- The last tilting link of a robot wrist; it carries the flange's reducer and, through it, a 45 kg tool.
- Datum: wrist centre. Bend axis Y, flange axis X.
- Bend reducer's output: 80 mm across, face at Y −45, sixteen M6 on 66. Peak 500 N m.
- Flange reducer: spigot 100 from X 113 to 143, flange 124 x 11 seated at X 143, eight M5 on 112.
- Two mitre gears, 36.3 mm over the teeth, meet at the centre. Each runs in a 20 x 42 x 8 bearing that starts 23 mm out, one toward −Y, one toward +X.
- It swings ±125 degrees past a fixed case of 74 mm radius round the bend axis, whose face is at Y −50, and an 80 mm round post centred 90.5 mm from that axis. Behind the post, 134 mm from that axis, begins the forearm's fixed flange, 118 mm across.
- Greased inside; paper dust outside.
- 300 a year.

The swing past the fixed case shapes this link. A round knuckle of 46 mm radius passes the post with 4.5 mm to spare, and its face stops 2 mm short of the case. The body stays within 48 mm on that side until it is 78 mm out, beyond the case's 74 mm radius. Only then does it widen to a 149 mm bell round the flange reducer. At 125 degrees the bell passes the rim of the forearm's flange with only 1.4 mm to spare, so it must not grow.

Such a form, hollow on two axes, is a cored casting; A356 keeps weight off every joint behind it. Both bearing seats and both reducer seats are then milled along their axes.

The narrowest place is 55 mm out: an oval of 105 x 60 mm round a 46 mm bore. There 500 N m gives about 17 MPa, and three times that, some 50 MPa, at the edge of the M10 grease outlet on its −Z side; A356 hardened to T6 yields at about 165 MPa, but under a load that reverses millions of times, as a wrist's does, it bears only about 60 MPa when cast in sand. So the outlet's edge holds at peak torque, with little to spare. The bell's front stands 1 mm past the reducer's flange and shields it. Each gear space has its own grease outlet, and a threaded hole on the bell's side takes a clamp for the tool's cable.

The part in build123d (millimetres):

```python
"""Tilting body."""

import math
from typing import NamedTuple
from build123d import *
from build123d.topology import topo_explore_connected_faces

CENTRE = (0, 0)
SEAT = 0.01
STOCK = 3
BLEND = 3
LEAD = 0.5
PITCH = {3: 0.5, 4: 0.7, 5: 0.8, 6: 1, 8: 1.25, 10: 1.5, 12: 1.75, 14: 2, 16: 2, 20: 2.5}  # ISO 261
CLEARANCE = {3: 3.4, 4: 4.5, 5: 5.5, 6: 6.6, 8: 9, 10: 11, 12: 13.5, 14: 15.5, 16: 17.5, 20: 22}  # ISO 273
COUNTERBORE = {3: 6.5, 4: 8, 5: 10, 6: 11, 8: 15, 10: 18, 12: 20, 14: 23, 16: 26}


def circle_of(diameter, angles, centre=CENTRE):
    """Spots on a bolt circle."""
    return [(centre[0] + diameter / 2 * math.cos(math.radians(a)), centre[1] + diameter / 2 * math.sin(math.radians(a))) for a in angles]


def spaced(count, first=0):
    return [first + 360 * k / count for k in range(count)]


def point(side, level, spot=CENTRE):
    """A spot on the plane at that level of an axis: (y, z) on X, (x, z) on Y, (x, y) on Z."""
    u, v = spot
    return Vector({"X": (level, u, v), "Y": (u, level, v), "Z": (u, v, level)}[side[-1]])


def sign(side):
    return -1 if side[0] == "-" else 1


def station(side, level, spot=CENTRE, turn=0):
    """A place at that spot, with its z toward the side."""
    across = (0, 1, 0) if side[-1] == "X" else (1, 0, 0)
    return Plane(point(side, level, spot), across, point(side, sign(side))).location * Rot(0, 0, turn)


class Flat(NamedTuple):
    """A milled face that looks toward the side."""
    side: str
    level: float
    low: tuple
    high: tuple
    stock: float = STOCK


class Seat(NamedTuple):
    """A round face or bore, from its floor up; core is the diameter that is open before it is cut."""
    side: str
    level: float
    d: float
    height: float
    core: float = 0
    spot: tuple = CENTRE
    lead: float = 0


class Holes(NamedTuple):
    """Holes from a face: "tap" and "tap through", "clear" for a screw, "ream" or "drill"; sink is a counterbore's depth."""
    side: str
    level: float
    spots: list
    kind: str
    size: float
    depth: float
    sink: float = 0
    swing: float = 0  # about the piece's z
    lean: float = 0  # about its y
    pitch: float = 0  # of a fine thread

    def places(self, lift=0):
        """Where the screws' heads bear."""
        return [Rot(0, self.lean, self.swing) * station(self.side, self.level, spot) * Pos(0, 0, lift - self.sink) for spot in self.spots]


def grease_inlet(side, level, spot, wall, swing=0):
    """A nipple's thread in a wall of that thickness."""
    if wall <= 16:
        return dict(grease=Holes(side, level, [spot], "tap through", 6, wall, 0, swing))
    return dict(passage=Holes(side, level, [spot], "drill", 5, wall, 0, swing), grease=Holes(side, level, [spot], "tap", 6, 9, 0, swing))


def grease_outlet(side, level, spot, wall, swing=0):
    """The thread of the plug that is taken out while grease is pumped through; the gears lie between it and the nipple"""
    if wall <= 16:
        return dict(outlet=Holes(side, level, [spot], "tap through", 10, wall, 0, swing, pitch=1))
    return dict(outlet_passage=Holes(side, level, [spot], "drill", 9, wall, 0, swing), outlet=Holes(side, level, [spot], "tap", 10, 9, 0, swing, pitch=1))


def zero_mark(side, level, spot, swing=0):
    """One of two reamed holes that lie side by side across a joint at its zero, and then take a two-pin mastering gauge."""
    return Holes(side, level, [spot], "ream", 4, 6, 0, swing)


SMALL_SPIGOT = 100
SMALL_CARRIER = 80
SMALL_LENGTH = 49
J6_CASE_BOLTS = Holes("+Z", 46, circle_of(112, spaced(8, 22.5)), "clear", 5, 11)
J5_CARRIER_BOLTS = Holes("+Z", SMALL_LENGTH, circle_of(66, spaced(16, 11.25)), "clear", 6, SMALL_LENGTH, 7)  # 790 N m by friction
KNUCKLE, KNUCKLE_FACE, BELL, BELL_END = 92, -48, 149, 155
BELL_ROWS = [(0, -44, 44, 43), (30, -46, 52, 35), (55, -46, 59, 30), (78, -48, 66, 38), (95, -61, 71, 55), (112, -73, 73, 73)]  # x, y from, y to, half height
J6_LEVEL = 108
TILT_CUTS = dict(
    side=Seat("-Y", KNUCKLE_FACE, KNUCKLE + 4, STOCK),
    carrier=Seat("-Y", KNUCKLE_FACE + 3, SMALL_CARRIER, 3, lead=LEAD),
    pivot_bearing=Seat("-Y", -23, 42 - SEAT, 22, lead=LEAD),
    room=Seat("-Y", 21, 39, 44),
    pivot=Holes("-Y", KNUCKLE_FACE + 3, J5_CARRIER_BOLTS.spots, "tap", 6, 15),
    front=Seat("+X", BELL_END, BELL + 2, STOCK, 94),
    flange=Seat("+X", J6_LEVEL + 35, 128, BELL_END - J6_LEVEL - 35, 94),
    spigot=Seat("+X", J6_LEVEL - 2, SMALL_SPIGOT, 37, 46, lead=LEAD),
    turn_bearing=Seat("+X", 23, 42 - SEAT, 17),
    mouth=Seat("+X", 8, 38, 15),
    reducer=Holes("+X", J6_LEVEL + 35, J6_CASE_BOLTS.spots, "tap", 5, 16),
    **grease_inlet("+Y", -KNUCKLE_FACE, (-8, 0), 28),
    **grease_outlet("-X", -KNUCKLE / 2, (-10, 0), 28),
    j6_outlet=grease_outlet("-Z", -BELL_ROWS[2][3] - 0.5, (BELL_ROWS[2][0], 3), 10)["outlet"],
    j5_zero=zero_mark("+Z", KNUCKLE / 2, (0, KNUCKLE_FACE + 10)),
    line_clamp=Holes("+Y", BELL / 2, [(134, 0)], "tap", 5, 11),
    j6_zero=zero_mark("+Y", BELL / 2, (BELL_END - 7, 0)),
)


def plane(axis, level=0):
    return {"X": Plane.YZ.offset(level), "Y": Plane.XZ.offset(-level), "Z": Plane.XY.offset(level)}[axis]


def outline(corners, on=Plane.XY):
    """A sketch of a polygon; a corner with a third number is rounded to that radius."""
    with BuildSketch(on) as sketch:
        Polygon(*[corner[:2] for corner in corners], align=None)
        for u, v, radius in [corner for corner in corners if len(corner) == 3]:
            fillet(sketch.vertices().sort_by_distance((u, v, 0))[0], radius)
    return sketch.sketch


def barrel(axis, d, start, end, spot=CENTRE, d_end=None, mode=Mode.ADD):
    """A cylinder or cone along an axis."""
    with Locations(station(axis, (start + end) / 2, spot)):
        if d_end is None:
            Cylinder(d / 2, end - start, mode=mode)
        else:
            Cone(d / 2, d_end / 2, end - start, mode=mode)


def revolved(corners):
    """The solid that (radius, z) corners sweep about z."""
    with BuildPart() as solid:
        revolve(outline(corners, Plane.XZ), Axis.Z)
    return solid.part


def hole_section(holes):
    """(radius, z) of one hole. Threads are plain at the major diameter; under a blind one the tap drill goes three pitches on."""
    radius, depth = (CLEARANCE[holes.size] if holes.kind == "clear" else holes.size) / 2, holes.depth
    mouth = [(radius, 0)]
    if holes.sink:  # at a dowel's hole it is only drilled, and ends in the drill's cone
        wide = COUNTERBORE[holes.size] / 2
        mouth = [(wide, 0), (wide, -holes.sink), (radius, -holes.sink - 0.6 * (wide - radius) * (holes.kind == "ream"))]
    if holes.kind != "tap":
        return [(0, 0), *mouth, (radius, -depth), (0, -depth)]
    pitch = holes.pitch or PITCH[holes.size]
    core, floor = radius - pitch / 2, -depth - 3 * pitch
    return [(0, 0), *mouth, (radius, -depth), (core, -depth), (core, floor), (0, floor - 0.36 * core)]


def cutters(feature):
    """The solids that a face, a seat or a set of holes takes away."""
    if isinstance(feature, Flat):
        low, high = point(feature.side, feature.level, feature.low), point(feature.side, feature.level + sign(feature.side) * (feature.stock + 1), feature.high)
        return [Solid.make_box(*map(abs, high - low), Plane(tuple(map(min, low, high))))]
    if isinstance(feature, Seat):
        radius, top, lead = feature.d / 2, feature.height, feature.lead
        wall = [(radius, top - lead), (radius + lead, top)] if lead else [(radius, top)]
        return [station(feature.side, feature.level, feature.spot) * revolved([(0, 0), (radius, 0), *wall, (0, top)])]
    drill = revolved(hole_section(feature))
    return [place * drill for place in feature.places(feature.sink)]


def machine(*features):
    """Cuts faces, seats and holes from the part that is being built."""
    if features:
        add([solid for feature in features for solid in cutters(feature)], mode=Mode.SUBTRACT)


def inside_corners(part):
    """The edges at which two faces of a part meet in a valley."""
    def valley(edge):
        normals = [Face(face).normal_at(edge @ 0.5) for face in topo_explore_connected_faces(edge, part)]
        return normals[0].get_angle(normals[-1]) > 15 and part.is_inside(edge @ 0.5 + (normals[0] - normals[-1]).normalized() * 0.3)

    return part.edges().filter_by(valley)


def tilting_body_skin():
    with BuildPart() as skin:
        for x, y0, y1, half in BELL_ROWS:
            with BuildSketch(plane("X", x)), Locations(((y0 + y1) / 2, 0)):
                Ellipse((y1 - y0) / 2 + 0.1, half)
        loft()
        with BuildSketch():  # the knuckle round J5
            add(outline([(0, KNUCKLE_FACE - STOCK), (KNUCKLE / 2, KNUCKLE_FACE - STOCK), (KNUCKLE / 2, 48, 24), (0, 48)]))
        revolve(axis=Axis.Y)
        barrel("X", BELL, BELL_ROWS[-1][0] - 1, BELL_END + STOCK)
        fillet(inside_corners(skin.solid()).filter_by_position(Axis.X, 0, KNUCKLE), 3 * BLEND)
    return skin.part


def tilting_body_room():
    with BuildPart() as room:
        barrel("X", 46, 40, BELL_END)
        barrel("X", 30, 0, 41)
        barrel("Y", 33, KNUCKLE_FACE - STOCK - 1, 18)
        barrel("X", SMALL_SPIGOT - 2 * STOCK, J6_LEVEL + 1, BELL_END + STOCK + 1)
    return room.part


skin = tilting_body_skin()
room = tilting_body_room()
features = TILT_CUTS

with BuildPart() as part:
    add(skin)
    add(room, mode=Mode.SUBTRACT)
    machine(*features.values())

result = part.part
```
